A crane's safety rope hangs from the head plate at the top of the mast. If the lifting belt breaks, a catch on the carriage grips this rope. Please design the cheeks that hold the rope's upper end, one on each side of it.

Datum: the head plate's front edge and its underside. The rope ends round a solid thimble, 36 mm wide and 80 mm across, on an M12 bolt 67 mm behind the edge and 65 mm below the plate. The mast's face is 140 mm behind the edge. A gusset, 8 mm thick, meets each cheek's outer face 95 mm behind the edge and reaches 60 mm down. Under the cheeks the carriage stays at least 200 mm below the plate.

The rope pulls 500 N all the time and up to 10 kN when the catch grips, shared by both cheeks. 24 pieces a year.

Each cheek carries 5 kN straight down from an M12 bolt into the head plate. The shape follows that path: wide at the top for the weld, narrow at the bolt. It is laser-cut from 8 mm S355, and the same flat piece serves both sides.

The top edge is 135 mm long, which uses the room under the plate and stops 5 mm short of the mast. From there the sides taper to a 36 mm tip, 97 mm down. The rear side still backs the gusset along its full 60 mm.

The bolt hole is 13.5 mm. Bearing pressure is 5000 / (12 x 8) = 52 MPa. At the height of the hole the cheek is about 72 mm wide, so 58 mm remain and the tension is 11 MPa. Below the hole there are 25 mm of metal against tearing out. The tip stays more than 100 mm above the carriage.

The model, in build123d:

```python
"""Head beak. A V-shaped cheek with the thimble's bolt near its tip."""

from build123d import *

CLEAR = {3: 3.4, 4: 4.5, 5: 5.5, 6: 6.6, 8: 9, 10: 11, 12: 13.5, 14: 16, 16: 17.5, 20: 22}  # ISO 273 clearance holes
MAST_W = 200
MAST_TOP = 6885
MAST_D = 200
MAST_CAP = (MAST_W, MAST_D, 15)
HEAD_FROM = 560
HEAD_Z = MAST_TOP + MAST_CAP[2]
ROPE_Y = 592
THIMBLE_D = 70
THIMBLE_Z = 6835
BEAK_L = 135
BEAK_T = 8
BEAK_TIP = (18, 32)


def outline(points):
    area = sum(a[0] * b[1] - a[1] * b[0] for a, b in zip(points, points[1:] + points[:1]))
    return Face(Wire.make_polygon(points if area > 0 else points[::-1]))


def plate(shape, t, *patterns):
    """A flat plate on z = 0. shape: (width, length) or the outline's corners; each pattern: (diameter, centres)."""
    with BuildPart() as part:
        with BuildSketch():
            if isinstance(shape, tuple):
                Rectangle(*shape)
            else:
                add(outline(shape))
            for d, centres in patterns:
                with Locations(*centres):
                    Circle(d / 2, mode=Mode.SUBTRACT)
        extrude(amount=t)
    return part.part


(y, z), (half, under) = (ROPE_Y + THIMBLE_D / 2 - HEAD_FROM, THIMBLE_Z - HEAD_Z), BEAK_TIP

result = plate([(0, 0), (0, -BEAK_T), (y - half, z - under), (y + half, z - under), (BEAK_L, -BEAK_T), (BEAK_L, 0)], BEAK_T, (CLEAR[12], [(y, z)]))
```
